- Joins a drone's landing leg to a socket in the airframe. Customers fit and remove the leg by hand.
- Datum: the socket's flat mouth, 14 mm outside; depth is measured upward from it.
- Socket: a reamed bore of 10, 15.5 deep, with a 0.4 chamfer at the mouth, then an M5 thread from 17.4 to 26.
- The leg is a carbon rod of 6 mm that hangs straight down on the same axis and stays in this part for good.
- Landing loads lean sideways by 0.45 to 0.9 upward. They are 310 N at 157 mm below the mouth on the front legs, and 400 N at 120 mm on the rear one. One part must serve all three.
- Mud, wet grass and frequent fitting.
- 360 a year.

Sideways force decides this part. On a front leg it is 139 N, and 157 mm of lever make 21.8 N m at the mouth. The rear leg gives 21.5 N m.

An M5 thread alone could never bear that. A plain spigot, 9.96 by 15 long, takes the moment in the reamed bore, and the M5 stud beyond it only draws the shoulder home. The spigot is solid: 21.8 N m on 97 mm³ is 225 MPa. 7075-T6 yields at about 500 MPa, while 6061-T6 would have little left. The shoulder's corner has a radius of 0.3. A corner of 0.1 radius, as a sharp tool leaves it, raises the stress about 2.6 times, to some 590 MPa, which is past yield, and repeated landings could crack it there. The radius of 0.3 gives about 2.1 times, or 470 MPa, and clears the socket's 0.4 chamfer. That is only 6% under yield, and many hard landings could still start a crack, so the joint needs a load test with repeated landings.

Below the shoulder the sleeve is 12 across, the bar's own size, and 32 long. The rod is bonded 30 deep in a bore of 6.1 with a chamfered mouth, which leaves a wall of 2.95, or 2.6 under the knurl.

A relief of 3.8 between spigot and thread gives the thread a run-out. Spigot and stud have 0.5 chamfers for blind fitting. Turning suits a part that is round throughout, and the lathe cuts the knurl too; the part is then anodised black.

Wet or muddy fingers slip on a smooth sleeve: a pinch of 60 N, at a friction of 0.15, turns 12 mm with only 0.11 N m. So the lower 20 mm have a straight knurl of 36 grooves, 0.35 deep. It is cut, not rolled, which keeps the outside at 12.

A leg that is barely tight can shake loose in flight and fall, so the stud has a locking patch. Nylon is fused on with heat, which would harm the rod's glue whenever the patch is renewed. The patch is therefore an elastic thread-locking resin for repeated use, brushed on after anodising and left to dry, thin enough for fingers to turn the leg home. Frequent fitting wears it. Once the stud turns freely it is no longer locked, and the customer must renew the patch before the next flight.

The part in CadQuery (millimetres):

```python
"""Leg sleeve. About its shoulder."""

import cadquery as cq

LEAD_IN = 0.5
LEG_D = 6
SLEEVE_D = 12
SLEEVE_L = 32
SLEEVE_BORE_L = 30
LEG_BORE = 10
LEG_SPIGOT = 15
LEG_PLAY = 0.04
LEG_THREAD = 5
LEG_STUD = 10.5
LEG_RELIEF = 3.8
LEG_CORNER = 0.3  # radius at the shoulder, where the bending is greatest
KNURL_L = 20
KNURL_DEPTH = 0.35
KNURL_GROOVES = 36

sleeve = cq.Workplane("XY").circle(SLEEVE_D / 2).extrude(-SLEEVE_L)
for d, length in ((LEG_BORE - LEG_PLAY, LEG_SPIGOT), (LEG_THREAD, LEG_SPIGOT + LEG_STUD)):  # spigot, and M5 stud, which gets a locking patch
    sleeve = sleeve.union(cq.Workplane("XY").circle(d / 2).extrude(length).faces(">Z").edges().chamfer(LEAD_IN))

sleeve = (
    sleeve.edges("%CIRCLE")
    .filter(lambda e: abs(e.Center().z) < 0.1 and e.radius() < LEG_BORE / 2)
    .fillet(LEG_CORNER)  # clears the socket's chamfer
)

# thread relief
relief = cq.Workplane("XY", origin=(0, 0, LEG_SPIGOT)).circle(LEG_THREAD / 2).circle(LEG_RELIEF / 2).extrude(2)
sleeve = sleeve.cut(relief)

# straight knurl, for wet fingers
knurl = (
    cq.Workplane("XY", origin=(0, 0, -SLEEVE_L))
    .polarArray(SLEEVE_D / 2, 0, 360, KNURL_GROOVES)
    .circle(KNURL_DEPTH)
    .extrude(KNURL_L)
)
sleeve = sleeve.cut(knurl)

result = sleeve.faces("<Z").workplane(origin=(0, 0, -SLEEVE_L)).cskHole(LEG_D + 0.1, LEG_D + 2 * LEAD_IN, 90, depth=SLEEVE_BORE_L)
```
